When a ball-guided block is taken off its rail, the two upper rows of 4 mm balls would drop out of their grooves. This part keeps them in.

Depths are from the block's top face, distances from its centreline.

- Balls: 9.9 mm out, depth 13.2. The steel edge on their far side is 10.2 mm out at depth 15.3.
- Channel in the block: roof at depth 10, walls 9.8 mm out, corner radius 0.8 mm, length 50.5 mm.
- Rail: flat top 14.6 mm wide at depth 12.5, then falling away at 45 degrees. The part must never touch it.
- A plastic cap at each end has a slot 8.15 x 1.15 mm, 2.75 mm deep, centred at depth 10.6.
- The only load is the balls' weight and the fitter's handling.
- Greased, 10 to 50 °C. Needed: 100,000 a year.

Only 2.5 mm are free between roof and rail, so the part is a flat frame 1.6 mm thick. It lies 0.1 mm under the roof and 0.8 mm above the rail's top.

Its long edges reach down to depth 12.6 and are hollowed to a 2.1 mm radius round the balls. From their tips to the steel edge opposite is 3.56 mm, less than a 4 mm ball, so none can pass. The inner sides of the edges slope at 45 degrees like the rail and stay 0.2 mm off it.

A tab 8 mm wide and 1 mm thick at each end enters the cap's slot 2.5 mm deep. Its chamfer helps it find the slot during assembly. No screws are needed for so small a load.

Acetal slides well against the balls and moulds cleanly. Two windows of 19 x 8 mm save material and leave cross bars 4 mm wide. The flat back is the parting face, with the gate sunk in a dimple so that its stub does not touch the roof.

The model, in build123d:

```python
"""Top retainer. A frame over the rail's top; its edges keep the two upper rows in their races."""

from math import cos, radians, sin
from build123d import *

HEAD_Z = 16.2  # the ridge of the head, midway between two rows of balls
CONTACT = 45
ROW_Y, ROW_DZ = 9.9, 3
BODY_L = 50.5
ROOF_Z = 10
ROOF_R = 0.8
WALL_Y = 9.8
LEAD = 0.3
PLAY = 0.1
END_PLAY = 0.25
GATE_DIMPLE = 0.35
DIMPLE_D = 2.4
KEEP_R, KEEP_DZ, KEEP_Y = 2.1, 0.6, 7.7
TOP_T, WINDOW_SIZE, WINDOW_PITCH = 1.6, (19, 8), 23
TAB_L, TAB_T, TAB_W = 2.5, 1, 8
TAB_Z = ROOF_Z + PLAY + TAB_T / 2
SIDES = (1, -1)
ON_PLANE = (Align.CENTER, Align.CENTER, Align.MIN)


def rows(outward=0):
    """(y, z) of the four rows of balls, moved along their lines of contact away from the rail."""
    y, dz = ROW_Y + outward * cos(radians(CONTACT)), ROW_DZ + outward * sin(radians(CONTACT))
    return [(i * y, HEAD_Z + j * dz) for i in SIDES for j in SIDES]


def both_sides(half):
    """A closed outline from its corners at +y."""
    return half + [(-y, z) for y, z in reversed(half)]


back, edge = ROOF_Z + PLAY, HEAD_Z - ROW_DZ - KEEP_DZ
with BuildPart() as retainer:
    with BuildSketch(Plane.YZ):
        Polygon(*both_sides([(WALL_Y - ROOF_R, back), (WALL_Y - ROOF_R, edge), (KEEP_Y, edge),
                             (KEEP_Y - (edge - back - TOP_T), back + TOP_T)]), align=None)
        with Locations(*rows()):
            Circle(KEEP_R, mode=Mode.SUBTRACT)
    extrude(amount=BODY_L / 2 - END_PLAY, both=True)
    with Locations((0, 0, TAB_Z)):
        Box(BODY_L + 2 * TAB_L, TAB_W, TAB_T)
    ends = retainer.edges().filter_by(lambda e: abs(e.center().X) > BODY_L / 2 + TAB_L - PLAY)
    chamfer(ends.filter_by(lambda e: e.center().Z > back + PLAY), 2 * LEAD)
    with Locations((0, 0, back)):
        Cylinder(DIMPLE_D / 2, GATE_DIMPLE, align=ON_PLANE, mode=Mode.SUBTRACT)
    with BuildSketch(Plane.XY.offset(back)):
        with GridLocations(WINDOW_PITCH, 0, 2, 1):
            RectangleRounded(*WINDOW_SIZE, 1)
    extrude(amount=TOP_T, mode=Mode.SUBTRACT)

result = retainer.part
```
